- Round platform on a central lifting screw, under a turntable's slewing ring. Datum: centre of the underside.
- Screw: 18 journal, 6 key reaching 11.8 along +x.
- Four posts, 55 across, at (±74, ±74), each with four M5 threads on a 46 circle from 0°. They must settle on fixed shafts.
- Gearbox below at (0, 72): 40 × 3 spigot, four M5 threads on a 52 circle from 45°. Its pinion's bearing, 37 × 7, starts 5 up.
- Ring on top: 268 outside, 228 inside, eight M6 clearance holes on a 252 circle from 22.5°, 6 mm dowels at (±126, 0), their distance true to 0.3.
- M8 × 1 sensor at (−27, −100); bracket with M5 holes at (58, −16) and (78, −16).
- Loads: 2.1 kN, 12 kN on the screw at the end stops, 490 N m tilt, 1.8 kN pinion force.
- Passes a 280 opening. 100 a year.

The ring needs a flat, stiff seat, so this is a 268 mm disc, laser-cut from 12 mm S235 and ground to 11.5. The posts must settle on their shafts before they are tightened. Their recesses are therefore 56 mm for 55 mm posts, and their M5 screws have 6 mm holes. The heads are sunk 5.5 mm because the ring covers some of them.

Gearbox spigot and pinion bearing sit one above the other in the plate, so the 1.8 kN tooth force is caught close to the pinion and bends the gearbox's shaft far less. Both seats and the screw's bore are finished in one holding.

The ring's dowels may be 0.3 mm out, so one has a close hole and the other a slot 1 mm longer than wide. The slot lies along x, square to the line from centre to pinion, so both dowels still hold the tooth mesh.

CAD program (build123d, mm):

```python
"""Lift plate."""

import math
from build123d import *

CLEAR = {3: 3.4, 4: 4.5, 5: 5.5, 6: 6.6, 8: 9, 10: 11}
WIDE = {4: 5, 5: 6, 6: 7.5}  # clearance where the thread lies in a weldment, or a piece finds its own place
SINK = {3: 6.8, 4: 9, 5: 11.2, 6: 13.5, 8: 18, 10: 22.4}  # ISO 10642
DOWEL_SLIP = 6.03
DOWEL_SLOT = 1  # by this a dowel's slot is longer than wide
LEAD = 0.5  # lead-in chamfer
SLIP = 0.04  # play of a pilot in its bore
SLIDING = 0.01  # play of the bearing ring that slides to its place
BOTH = (-1, 1)


def grid(x, y, cx=0, cy=0):
    """Four spots, x and y from a centre."""
    return [(cx + a * x, cy + b * y) for a in BOTH for b in BOTH]


def ring(circle, count, first=0, cx=0, cy=0):
    """Spots evenly round a bolt circle."""
    turns = [math.radians(first + 360 * k / count) for k in range(count)]
    return [(cx + circle / 2 * math.cos(a), cy + circle / 2 * math.sin(a)) for a in turns]


FLATTEN = 0.5  # ground off each of the two plates that the slewing ring lies between
PLATE_D = 268
PLATE_T = 12 - FLATTEN
POST_D, POSTS = 55, grid(74, 74)
RECESS = 2  # depth of the posts' recesses
POST_SCREWS = ring(46, 4)
POST_CBORE = (11, 5.5)
POST_FLOAT = 1
MODULE = 2
PINION_TEETH = 18
RING_TEETH = 90
RING_CENTRES = MODULE * (RING_TEETH - PINION_TEETH) / 2
STEADY_D = 37
SCREW_KEY = (6, 11.8)
GEARBOX_PILOT = 40
GEARBOX_SCREWS = ring(52, 4, 45)
GEARBOX_SPIGOT = 3
JOURNAL_D = 18
OUTER_SCREWS, OUTER_DOWELS = ring(252, 8, 22.5), ring(252, 2)
ZERO_SENSOR = (-27, -100)
FLAG_X = 68
FLAG_Y = -36
FLAG_FEET = [(-10, 20), (10, 20)]
LOW = (Align.CENTER, Align.CENTER, Align.MIN)
HIGH = (Align.CENTER, Align.CENTER, Align.MAX)


def level(z):
    return Plane.XY.offset(z)


def under(z):
    """A face that looks down; its y runs against the product's."""
    return Plane(origin=(0, 0, z), x_dir=(1, 0, 0), z_dir=(0, 0, -1))


def bores(plane, spots, d, depth):
    with Locations(plane), Locations(*spots):
        Cylinder(d / 2, depth, align=HIGH, mode=Mode.SUBTRACT)


def countersinks(plane, spots, m, depth):
    bores(plane, spots, CLEAR[m], depth)
    with Locations(plane), Locations(*spots):
        Cone(CLEAR[m] / 2, SINK[m] / 2, (SINK[m] - CLEAR[m]) / 2, align=HIGH, mode=Mode.SUBTRACT)


def pilots(plane, spots, d, depth):
    """Bores that take a spigot of diameter d, each with a lead-in."""
    r = (d + SLIP) / 2
    bores(plane, spots, 2 * r, depth)
    with Locations(plane), Locations(*spots):
        Cone(r, r + LEAD, LEAD, align=HIGH, mode=Mode.SUBTRACT)


def dowel_seats(plane, spots, depth):
    """A hole for the first dowel, and for the second a slot along x that takes up the error in their distance; each has a lead-in."""
    hole, slot = spots
    for across, deep, taper in ((DOWEL_SLIP, depth, 0), (DOWEL_SLIP + 2 * LEAD, LEAD, 45)):
        with BuildSketch(plane) as s:
            with Locations(hole):
                Circle(across / 2)
            with Locations(slot):
                SlotCenterToCenter(DOWEL_SLOT, across)
        extrude(s.sketch, amount=-deep, taper=taper, mode=Mode.SUBTRACT)


def keyway(key, z0, length, mode=Mode.SUBTRACT, play=0.0):
    with Locations((0, 0, z0)):
        Box(key[1] - 5 * play, key[0] - play, length, align=(Align.MIN, Align.CENTER, Align.MIN), mode=mode)


def flipped(spots):
    return [(x, -y) for x, y in spots]


CENTRE = [(0, 0)]


def at_posts(spots):
    return [(cx + x, cy + y) for cx, cy in POSTS for x, y in spots]


TURN_PINION = (0, RING_CENTRES)
TURN_GEARBOX_SCREWS = [(x, TURN_PINION[1] + y) for x, y in GEARBOX_SCREWS]
FLAG_TAPS = [(FLAG_X + x, FLAG_Y + y) for x, y in FLAG_FEET]

top = level(PLATE_T)
with BuildPart() as p:
    Cylinder(PLATE_D / 2, PLATE_T, align=LOW)
    bores(under(0), POSTS, POST_D + POST_FLOAT, RECESS)
    pilots(under(0), CENTRE, JOURNAL_D, PLATE_T)
    keyway(SCREW_KEY, 0, PLATE_T)
    pilots(under(0), flipped([TURN_PINION]), GEARBOX_PILOT, GEARBOX_SPIGOT + LEAD)
    pilots(top, [TURN_PINION], STEADY_D + SLIDING - SLIP, PLATE_T)
    countersinks(top, TURN_GEARBOX_SCREWS, 5, PLATE_T)
    bores(top, at_posts(POST_SCREWS), WIDE[5], PLATE_T)
    bores(top, at_posts(POST_SCREWS), *POST_CBORE)
    bores(top, OUTER_SCREWS, 6, PLATE_T)
    dowel_seats(top, OUTER_DOWELS, PLATE_T)  # the slot lies square to the line of centres, so both dowels hold the pinion's mesh
    bores(top, FLAG_TAPS, 5, PLATE_T)
    bores(top, [ZERO_SENSOR], 8, PLATE_T)

result = p.part
```
